Crews change the drone's battery in gloves, without tools. This door closes the battery tray's open rear end. Datum: centre line at the tray's lower rear edge; x across, z up, in mm.

- The tray is 102 wide at the belly and 99.3 at its foot, with a 2 mm floor. Its rear edge leans forward 4.5 over 77 of height.
- Two floor slots, 13 × 3.6, lie at x ±18, 8 ahead of the datum.
- Two M3 threaded inserts face aft at x ±57.5, z 71, 4.5 ahead.
- The pack is 90 wide, z 2 to 64, and ends 3 ahead. Its power button, 12 across and sunk 1, is at z 33. Its pull strap, 70 wide, stands 2.4 off the rear face from z 40.5 to 50.5.
- The belly skin is at z 77 and ends ahead of the closing screws' heads, so fingers can reach all round them.
- The closing screws are M3 thumb screws: head 12 across, neck 2.2 × 8.5, then 5 of thread. A nylon retaining washer for each, 2.3 × 6 × 0.5, is pressed into the door.

The door must take the pack's full weight, 23 N, when the drone is carried tail down, and stop it rattling. The closing screws must not get lost. Expect rain and −15 to 40 °C; 200 a year.

The door needs hooks below and stepped screw pockets, and we make only 200 a year. Printing in PA12 gives both without a tool or slides.

A 3 mm plate covers the end. At its foot a tongue passes under the tray, and two 12 × 3 mm pegs rise into the floor slots. The user slides the door in, lifts it, and closes two thumb screws at the top, so the pack's push is shared between top and bottom.

Each ear has a 2.5 mm web with a wider pocket behind it. A loosened M3 screw draws back into that pocket as far as its retainer and stays with the door.

Small wedges fill the gap left by the tray's leaning edge. The 3 mm space to the pack takes 4.5 mm foam squeezed by a third, which stops rattle. Its two strips lie at z 11 and 55, clear of the pull strap. A 25 mm hole leads to the power button and suits gloves. The button lies 7 in from the door's outer face, and a round gloved fingertip about 21 wide would enter an 18 mm hole by only 10.5 − √(10.5² − 9²) = 5.1, some 2 short. The 25 mm hole lets the whole fingertip through and leaves 3 to the nearest slots. Four slots beside it let air through.

The part in build123d (millimetres):

```python
"""Battery door, in the drone's axes: y runs aft, z up. The brief's datum is at y 179, z 206."""

import math
from build123d import *

CUT = Mode.SUBTRACT
CLEAR = {2: 2.4, 2.5: 2.9, 3: 3.4, 4: 4.5}  # ISO 273 medium clearance holes
BELLY_Z = 283
BATTERY = (90, 210, 62)
BAY_X = 51
BAY_Y = (-55, 179)
BAY_Z = 206
BAY_WALL = 2
BAY_SEAT = 280
BAY_RAKE = 4.5
DOOR = 3
DOOR_EAR = 183.5
DOOR_SCREWS = [(x, 277) for x in (-57.5, 57.5)]
DOOR_WEB, DOOR_INSERT, RETAINER_D = 2.5, (168.5, 174.5), 6
DOOR_PEGS, DOOR_PEG = [(x, 171) for x in (-18, 18)], (12, 3)  # they hook the door's foot into the floor
BATTERY_Z = BAY_Z + BAY_WALL
SIDE = Plane((0, 0, 0), (1, 0, 0), (0, -1, 0))  # x and z, seen from -y
END = Plane.YZ  # y and z, seen from +x


def outline(points, r=0):
    """A polygon, its corners rounded by r."""
    turning = sum(a[0] * b[1] - b[0] * a[1] for a, b in zip(points, [*points[1:], points[0]]))
    with BuildSketch() as sketch:
        Polygon(*(points if turning > 0 else points[::-1]), align=None)
        if r:
            fillet(sketch.vertices(), r)
    return sketch.sketch


def discs(points, d):
    with BuildSketch() as sketch:
        with Locations(*points):
            Circle(d / 2)
    return sketch.sketch


def panel(x, y, width, length, r=0):
    return outline([(x + i * width / 2, y + j * length / 2) for i, j in ((-1, -1), (1, -1), (1, 1), (-1, 1))], r)


def slot(x, y, length, width, angle=0):
    with BuildSketch() as sketch:
        with Locations((x, y)):
            SlotOverall(length, width, rotation=angle)
    return sketch.sketch


def pad(sketch, start, end, plane=Plane.XY, mode=Mode.ADD):
    """Extrudes the sketch between two heights over the plane."""
    extrude(plane.offset(start) * sketch, abs(end - start), dir=plane.z_dir * math.copysign(1, end - start), mode=mode)


def pocket(sketch, start, end, plane=Plane.XY):
    pad(sketch, start, end, plane, CUT)


def drill(points, d, start, end, plane=Plane.XY):
    pocket(discs(points, d), start, end, plane)


def bay_end(z):
    """The y of the tray's raked rear end."""
    return BAY_Y[1] - BAY_RAKE * (z - BAY_Z) / (BELLY_Z - BAY_Z)


inner, top = BAY_Y[1], BAY_SEAT - 2
with BuildPart() as part:
    pad(panel(0, (BAY_Z + top) / 2, 2 * BAY_X, top - BAY_Z, 3), -inner - DOOR, -inner, SIDE)
    for x, z in DOOR_SCREWS:
        s, low, high = math.copysign(1, x), z - 5.5, z + 5.5
        pad(outline([(bay_end(low), low), (DOOR_EAR, low), (DOOR_EAR, high), (bay_end(high), high)]), x - s * 5.5, x + s * 5.5, END)
        pad(panel(s * BAY_X, z - 5, 10, 16, 1), -DOOR_EAR, -inner, SIDE)
    for s in (-1, 1):  # these wedges close the tray's raked end
        pad(outline([(inner, BAY_Z + 18), (inner - 1, BAY_Z + 22), (inner + 0.6 - BAY_RAKE, top), (inner, top)]), s * (BAY_X - 3), s * (BAY_X - 0.5), END)
    drill(DOOR_SCREWS, CLEAR[3], -DOOR_EAR, -inner, SIDE)
    drill(DOOR_SCREWS, RETAINER_D - 0.3, DOOR_WEB - DOOR_EAR, -DOOR_INSERT[0], SIDE)  # the captive screws' threads draw back into these, as far as their retainers
    pad(panel(0, inner - 4.5, 60, 15, 1), BAY_Z - 2.8, BAY_Z - 0.3)
    pad(panel(0, inner + DOOR / 2, 58, DOOR), BAY_Z - 0.3, BAY_Z)
    for x, y in DOOR_PEGS:
        pad(slot(x, y, *DOOR_PEG), BAY_Z - 0.3, BATTERY_Z - 0.3)
    drill([(0, BATTERY_Z + BATTERY[2] / 2)], 25, -inner - DOOR, -inner, SIDE)  # for a gloved finger on the battery's button
    for x in (-30, -18, 18, 30):
        pocket(slot(x, BATTERY_Z + 31, 26, 5, 90), -inner - DOOR, -inner, SIDE)

result = part.part
```
